- Keeps two batteries in place on the floor of a mower's electrics box, on slopes and over bumps.
- Batteries: each 151 long, 98 wide, 95 high and 3.6 kg, standing end to end. Datum: the point midway between them, on the floor.
- A hold-down strap crosses both from end to end. Its two M6 bolts, 173 to each side of the datum, also pass through this part and the floor.
- Room: 192 to each side of the datum along the row, where switchgear begins; 68 to each side across it, but 53 at an aerial's nut that stands 100 along the row, and 56 at the middle of the row, where the lid knob's screw ends 15 to 21 above the floor.
- Load: a 5 g knock across the row, about 350 N.
- The batteries are lifted out from above for replacement.
- Dry, apart from condensation. 1,000 a year.

The strap holds the batteries down and endwise, so the tray only has to stop them from sliding across. That takes a shallow channel, laser-cut from 1.5 mm DC01 with two folds, then coated.

The sides are 101 mm apart inside, which leaves 1.5 mm beside each battery. The blocks drop in easily and can't gain speed in a knock. The sides stand 16 mm high, enough to catch a battery's foot and low enough to leave it free for lifting. If the whole 350 N acted at the top of one side, spread over the 302 mm of battery, the fold would see 5.6 N m, or about 50 MPa.

The channel is 372 mm long. It runs 13 mm past each strap bolt and still ends 6 mm short of the switchgear. Two 6.6 mm holes share the strap's bolts, so the tray needs no fasteners of its own. The ends stay open, which saves two bends.

CAD program (CadQuery, mm):

```python
"""Battery tray."""

import cadquery as cq

SIDES = (1, -1)  # left, right
M6_HOLE = 6.6
BATTERY = (151, 98, 95)
TRAY_T = 1.5
STRAP_BOLT_X = 173
BATTERY_PLAY = 1.5

STRAP_BOLTS = [(s * STRAP_BOLT_X, 0) for s in SIDES]

half = BATTERY[1] / 2 + BATTERY_PLAY + TRAY_T
length = 2 * (STRAP_BOLT_X + 13)

inside = (
    cq.Workplane("XY", origin=(0, 0, TRAY_T))
    .box(length, 2 * (half - TRAY_T), 16 - TRAY_T, centered=(True, True, False))
    .edges("|X and <Z")
    .fillet(TRAY_T)
)
tray = (
    cq.Workplane("XY")
    .box(length, 2 * half, 16, centered=(True, True, False))
    .edges("|X and <Z")
    .fillet(2 * TRAY_T)
    .cut(inside)
    .faces("<Z")
    .workplane(origin=(0, 0, 0))
    .pushPoints(STRAP_BOLTS)
    .hole(M6_HOLE)
)

result = tray
```
